Under a robot track's moving deck, cables up to 25 mm thick run lengthwise in a lane 165 mm wide and need holding up at five places, at most 430 mm apart; 600 pieces are needed a year. Measured from the deck's underside and the lane's centre, M6 threads lie 103 mm to either side, stiffening ribs that the cables must pass under reach 70 mm down, and a fixed cable chain begins at 126 mm. The cables weigh 10 kg a metre, a crash stops the deck at up to 25 m/s², and plugs of 60 mm must go through when cables are changed.

Cables that pass under 70 mm ribs want a support lower than that. The hanger is a U with its floor 98 mm below the deck, which leaves 28 mm under the ribs for 25 mm cables. Its underside at 100 mm stays 26 mm above the fixed chain. Inside it is 168 mm wide, so the whole lane and a 60 mm plug go through.

A 25 mm wide strip of 2 mm DC01 is enough. It carries 4.3 kg, or 42 N; on the floor that gives 42 × 168/8 = 880 N mm and 53 MPa. In a crash, cables tied to it would drag with 108 N along the strip's width. That is the stiff direction of the floor and legs, for about 25 MPa, but each ear is twisted with 54 × 98 = 5,300 N mm, or 160 MPa in shear, and would bend. So the cables must lie loose, never tied to the hanger: friction then drags with no more than their weight, 42 N, and the ears see at most 62 MPa, which DC01 bears.

Two ears turn outward at the top, each with a 6.6 mm hole for a screw from below. The strip is laser-cut, folded four times, tumbled so that no edge cuts a cable, and zinc-plated.

The model, in FreeCAD:

```python
"""Cable hanger. z = 0 is its own underside, and the deck's underside is at z = HANGER_H; y = 0 is the lane's centre."""

import math

import FreeCAD as App
import Part
from FreeCAD import Vector

SIDES = (-1, 1)
CLEAR = {5: 5.5, 6: 6.6, 8: 9, 10: 11, 12: 13.5, 16: 18}
HANGER_W = 170
HANGER_L = 25
HANGER_H = 100
HANGER_T = 2
HANGER_EAR = 28
HANGER_HOLE = 103


def folded(points, t):
    """The section of a sheet along a mid-line with square bends, inner radius t."""
    path = [Vector(0, y, z) for y, z in points]
    ways = [(b - a).normalize() for a, b in zip(path, path[1:])]
    lefts = [Vector(0, -w.z, w.y) * (t / 2) for w in ways]
    shifts = [lefts[0], *(a + b for a, b in zip(lefts, lefts[1:])), lefts[-1]]
    turns = [a.cross(b).x for a, b in zip(ways, ways[1:])]
    left_radii = [0, *(t if turn > 0 else 2 * t for turn in turns), 0]
    right_radii = [0, *(2 * t if turn > 0 else t for turn in turns), 0]
    corners = [p + s for p, s in zip(path, shifts)] + [p - s for p, s in zip(path, shifts)][::-1]
    radii = left_radii + right_radii[::-1]

    edges = []
    last = corners[0]
    for i, (corner, r) in enumerate(zip(corners, radii)):
        if i == 0:
            continue
        back = (corners[i - 1] - corner).normalize()
        ahead = (corners[(i + 1) % len(corners)] - corner).normalize()
        start = corner + back * r
        end = corner + ahead * r
        edges.append(Part.LineSegment(last, start).toShape())
        if r:
            middle = corner + (back + ahead) * (r * (1 - math.sqrt(0.5)))
            edges.append(Part.Arc(start, middle, end).toShape())
        last = end
    edges.append(Part.LineSegment(last, corners[0]).toShape())
    return Part.Face(Part.Wire(edges))


HANGER_LINE = [(s * y, z) for s, turn in ((-1, 1), (1, -1)) for y, z in
               [(HANGER_W / 2 + HANGER_EAR, HANGER_H - HANGER_T / 2), (HANGER_W / 2, HANGER_H - HANGER_T / 2), (HANGER_W / 2, HANGER_T / 2)][::turn]]
HANGER_HOLES = [(0, s * HANGER_HOLE, CLEAR[6]) for s in SIDES]
line = HANGER_LINE
t = HANGER_T
length = HANGER_L
holes = HANGER_HOLES

section = folded(line, t).translated(Vector(-length / 2, 0, 0))
part = section.extrude(Vector(length, 0, 0))
for x, y, d in holes:
    part = part.cut(Part.makeCylinder(d / 2, 4 * t, Vector(x, y, HANGER_H - 2 * t)))

result = part
Part.show(result)
```
